This shaft takes a robot's last axis from a toothed belt to a mitre gear in the wrist. All positions run along the shaft from the gears' common apex.

- Mitre pinion: bore 10, from 13 to 27.5 mm, with a 3 mm keyway from 18.5 to 27.5, open only at the back. An M3 set screw in its hub bears on the key at 23 mm and holds it endways. A shim of about 0.5 mm lies behind it. Both must come off with hand tools, since the shim is chosen by trial.
- Two ball bearings, 10 × 22 × 6, at 28 to 34 and 49 to 55 mm. Their inner rings mustn't creep.
- Belt pulley: bore 8 with a 3 mm keyway, from 57.5 to 68.5 mm. It is held endways in the same way, by an M3 set screw at 62.5 mm.

Keep clear of a rotary union that reaches 9 mm from the apex, and of a cover at 78. The shaft turns at up to 5,100 rpm and carries 0.5 N m at peak. The gear end runs in grease, the belt end dry. 400 a year.

Gear and bearings share a 10 mm bore but want opposite fits, so the shaft has two diameters there. The journal is 10.006 mm, which grips the inner rings. From 28 mm inward it drops to 9.99, so the pinion slides off by hand when its set screw is slack, and the shim after it once the key is pulled out.

A 13 mm collar from 55 to 57.5 mm stops the outer bearing on one side and the pulley on the other. The pulley's seat is 7.98 mm. The ends lie at 14 and 68.5 mm, flush with or inside the parts they carry.

Each seat has a closed key slot for a 3 × 3 × 8 key, cut tight so that the key stays put during assembly. Under the pulley's key 6.2 mm of steel are left: 16 × 500 / (π × 6.2³) ≈ 11 MPa of shear at peak. The belt bends the shaft too: 0.5 N m at the pulley's pitch radius of 16.2 mm is 31 N, say 62 N with the belt's tension, 5 mm out from the collar. That adds 32 × 62 × 5 / (π × 6.2³) ≈ 13 MPa. Both are easy for C45. The shaft is turned from bright bar, its slots are milled, and its journal is ground to ±0.0045 mm, since turning alone could lose the grip on the bearings. Then it is blackened, as plating would upset the fits.

The model, in CadQuery:

```python
"""Pinion shaft."""

import cadquery as cq

TIGHT = 0.02

KEYS = {8: (3, 1.2), 10: (3, 1.2), 14: (5, 2), 19: (6, 2.5), 20: (3, 1.2), 25: (3, 1.2), 30: (3, 1.2), 42: (3, 1.2)}  # keys by shaft: width, height over the shaft; only 8 and 10 are used here, and 8 takes 3, as on servo motors
KEY_L = 8
MITRE_BACK = 27.5
MITRE_SHIM = 0.5  # behind each gear; chosen from 0.1 to 0.9 in steps of 0.05, to bring the apexes together and the backlash to 0.05 to 0.15


def turned(profile):
    """The solid that a closed (radius, z) profile sweeps about z."""
    return cq.Workplane("XZ").polyline(profile).close().revolve(360, (0, 0), (0, 1))


PINION_JOURNAL, PINION_SEAT, PINION_STEP = 10.006, 9.99, MITRE_BACK + MITRE_SHIM
PINION_SHAFT = [(0, 14), (4.5, 14), (PINION_SEAT / 2, 14.5), (PINION_SEAT / 2, PINION_STEP), (PINION_JOURNAL / 2, PINION_STEP + 0.2), (PINION_JOURNAL / 2, 55),
                (6.5, 55), (6.5, 57.5), (3.99, 57.5), (3.99, 68), (3.5, 68.5), (0, 68.5)]
PINION_KEYS = [(10, 23), (8, 63)]  # shaft, middle of the key


def key_floor(d, z):
    """The middle of a key seat's floor, with x along the shaft."""
    width, height = KEYS[d]
    return cq.Plane(origin=(d / 2 + height - width, 0, z), xDir=(0, 0, 1), normal=(1, 0, 0))


def key_seat(d, z):
    """A closed seat, P9 wide, which grips its key."""
    width = KEYS[8][0]
    return cq.Workplane(key_floor(d, z)).slot2D(KEY_L - TIGHT, width - TIGHT).extrude(d)


shaft = turned(PINION_SHAFT)
for d, z in PINION_KEYS:
    shaft = shaft.cut(key_seat(d, z))

result = shaft
```
